The 150 mm ram of a punch press moves 32 mm up and down 181 times a minute, and needs a housing for its bearing in the crown. Taking the underside of the 60 mm crown pad as datum, the pad has a 210 mm bore and four M16 threads on a 260 mm circle; a bronze bush of 170 mm outside diameter reaches from 110 mm below to 58 mm above and takes oil 30 mm above, from a G1/8 fitting reached from over the pad; a 150 x 165 x 9 mm wiper sits under the bush, but above the ram's end, which stands 130 mm below at the top of the stroke. In a 400 kN overload the rod pushes the ram sideways with up to 19 kN, 180 mm above the datum; 100 housings are needed a year.

Side thrust decides this part. A spigot of 209.96 mm fills the pad's bore and passes the thrust straight into the pad, so the screws mainly resist tipping: 19 kN x 180 mm / 260 mm = 13 kN on one M16, which is light. They pass up through a flange of 300 x 30 mm.

Turned from a solid 300 mm round, about three quarters of the metal would become chips. I have it sand-cast in GJS-600 on a core. Spigot, flange face and bush seat are then turned in one chucking, which keeps the ram square to the pad.

The wall round the bush is 20 mm thick. The oil port enters its top at a radius of 95 mm, midway through the wall, and a 5.5 mm way leads down to a ring groove of 190 mm diameter that feeds the bush all round. The body ends 130 mm below the pad, level with the raised ram, so the wiper in its 165 mm seat always has ram to wipe.

The part in build123d (millimetres):

```python
"""Ram guide. z is the height over the floor, up is +z; the brief's datum, the underside of the crown pad, lies at z = 1320."""

import math
from typing import NamedTuple
from build123d import *

CUT = Mode.SUBTRACT
HERE = Location()
FACING = {"+Z": HERE, "-Z": Rot(180, 0, 0), "+X": Rot(0, 90, 0), "-X": Rot(0, -90, 0), "+Y": Rot(-90, 0, 0), "-Y": Rot(90, 0, 0)}


class Screws(NamedTuple):
    """A pattern of like screws. Each seat lies under a head, its z pointing out of the work."""
    kind: str
    d: int
    length: int
    seats: list


def screws(d, length, facing, points, kind="Cap screw"):
    return Screws(kind, d, length, [Pos(*p) * FACING[facing] for p in points])


def pair(pitch, middle=0):
    return middle - pitch / 2, middle + pitch / 2


def polar(radius, angle):
    return radius * math.cos(math.radians(angle)), radius * math.sin(math.radians(angle))


def circle(d, count, z, start=0):
    return [(*polar(d / 2, start + 360 * k / count), z) for k in range(count)]


CLEAR = {4: 4.5, 5: 5.5, 6: 6.6, 8: 9, 10: 11, 12: 13.5, 16: 17.5}
COUNTERBORE = {4: 8, 5: 10, 6: 11, 8: 14, 10: 17.5, 12: 20, 16: 26}
SPIGOT_PLAY = 0.04
LEAD_ANGLE = 20
CAST_FILLET = 5
GAS = {"G1/8": (9.73, 0.907), "G3/8": (16.66, 1.337), "G1/2": (20.96, 1.814)}  # ISO 228: diameter, pitch
PORT_DEPTH = 11
OIL_WAY_D = 5.5
CROWN_Z = 1320
PAD_T = 60
RAM_D, RAM_Z, RAM_BUSH_D, RAM_GUIDE_D, RAM_FLANGE_T = 150, 1190, 170, 210, 30
RAM_FLANGE_D, RAM_GUIDE_TOP, RAM_BUSH_Z, RAM_OIL_Z = 300, CROWN_Z + PAD_T - 2, RAM_Z + 20, CROWN_Z + 30
WIPER, WIPER_Z = (RAM_D, 165, 9), RAM_Z + 4
OIL_GROOVE = (8, 1.5)
RAM_GUIDE_SCREWS = screws(16, 60, "-Z", circle(260, 4, CROWN_Z - RAM_FLANGE_T))
RAM_PORT = Pos(-(RAM_BUSH_D + RAM_GUIDE_D) / 4, 0, RAM_GUIDE_TOP)
PORT_SPOT_D = 22


def corner(a, b, c):
    """Unit ways into and out of the corner b, and the angle by which the path turns left there."""
    u, v = (Vector(b[:2]) - Vector(a[:2])).normalized(), (Vector(c[:2]) - Vector(b[:2])).normalized()
    return u, v, math.atan2(u.cross(v).Z, u.dot(v))


def outline(points):
    """The face within points (u, v) or (u, v, corner radius)."""
    runs = []
    for a, b, c in zip(points[-1:] + points[:-1], points, points[1:] + points[:1]):
        p, radius = Vector(b[:2]), b[2] if len(b) > 2 else 0
        u, v, turn = corner(a, b, c)
        leg = radius * math.tan(abs(turn) / 2)
        runs.append([p - u * leg, p + (v - u).normalized() * (radius / math.cos(turn / 2) - radius), p + v * leg] if radius else [p])
    arcs = [Edge.make_three_point_arc(*run) for run in runs if len(run) == 3]
    lines = [Edge.make_line(a[-1], b[0]) for a, b in zip(runs, runs[1:] + runs[:1]) if (a[-1] - b[0]).length > 1e-6]
    return Face(Wire(arcs + lines))


def rect(u0, u1, v0, v1, radius=0):
    return [(u0, v0, radius), (u1, v0, radius), (u1, v1, radius), (u0, v1, radius)]


def bores(places, d, start, end, mode=CUT):
    """Holes along the z of each place."""
    add([Solid.make_cylinder(d / 2, end - start, Plane.XY.offset(start)).moved(at) for at in places], mode=mode)


def turn(profile, mode=Mode.ADD, at=HERE):
    """Revolves a closed profile of (diameter, z) about z."""
    revolve((Plane.XZ * outline([(d / 2, *rest) for d, *rest in profile])).moved(at), Axis.Z.located(at), mode=mode)


def steps(start, *lands, bore=0, mode=Mode.ADD, at=HERE):
    """A stepped round along z from start; each land is (diameter, z at its end)."""
    profile = [(bore, start)]
    for d, end in lands:
        profile += [(d, profile[-1][1]), (d, end)]
    turn(profile + [(bore, profile[-1][1])], mode, at)


def lead_in(d, z, length, bore=False, angle=LEAD_ANGLE, at=HERE):
    """A cone at the end z of a shaft or bore of diameter d; it runs out length further along z."""
    rise = 2 * abs(length) * math.tan(math.radians(angle)) * (1 if bore else -1)
    turn([(d + rise, z), (d - rise / 4, z), (d - rise / 4, z + 1.25 * length)], CUT, at)


def groove(d, depth, start, end):
    """A groove in a shaft of diameter d, or with a negative depth in a bore."""
    turn(rect(d - 2 * depth, d + math.copysign(0.2, depth), start, end), CUT)


def rims(part, *places):
    """The circular edges at each (diameter, z)."""
    return [edge for edge in part.edges().filter_by(GeomType.CIRCLE) if any(abs(2 * edge.radius - d) < 0.15 and abs(edge.arc_center.Z - z) < 0.01 for d, z in places)]


def port(at, way_l, thread_d=GAS["G1/8"][0], spot=False, way_d=OIL_WAY_D):
    """A tapped port in the face at, with the oil way behind it."""
    bores([at], thread_d, -PORT_DEPTH, 0)
    turn([(0, 0), (way_d, 0), (way_d, -way_l), (0, -way_l - 0.3 * way_d)], CUT, at)
    if spot:
        bores([at], PORT_SPOT_D, 0, 10)


def seats(pattern, places):
    return [at * seat for at in places or [HERE] for seat in pattern.seats]


def drill(pattern, *places, sink=0, series=CLEAR):
    """Clearance holes for a screw pattern at each place, counterbored as far as sink above the seat."""
    bores(seats(pattern, places), series[pattern.d], -pattern.length, 0)
    if sink:
        bores(seats(pattern, places), COUNTERBORE[pattern.d], 0, sink)


seat, spigot = CROWN_Z - RAM_FLANGE_T, RAM_GUIDE_D - SPIGOT_PLAY
with BuildPart() as part:
    steps(RAM_Z, (RAM_GUIDE_D, seat), (RAM_FLANGE_D, CROWN_Z), (spigot, RAM_GUIDE_TOP))
    steps(RAM_Z, (WIPER[1], WIPER_Z + WIPER[2]), (RAM_D + 6, RAM_BUSH_Z), (RAM_BUSH_D, RAM_GUIDE_TOP), mode=CUT)
    fillet(rims(part, (RAM_GUIDE_D, seat)), CAST_FILLET)
    chamfer(rims(part, (RAM_GUIDE_D, RAM_Z), (RAM_FLANGE_D, seat), (RAM_FLANGE_D, CROWN_Z)), 1.5)
    lead_in(spigot, RAM_GUIDE_TOP, -3)
    lead_in(RAM_BUSH_D, RAM_GUIDE_TOP, -2, bore=True)
    lead_in(WIPER[1], RAM_Z, 2, bore=True)
    groove(RAM_BUSH_D, RAM_BUSH_D / 2 + RAM_PORT.position.X, *pair(OIL_GROOVE[0], RAM_OIL_Z))  # oil gallery
    port(RAM_PORT, RAM_GUIDE_TOP - RAM_OIL_Z)
    drill(RAM_GUIDE_SCREWS)

result = part.part
```
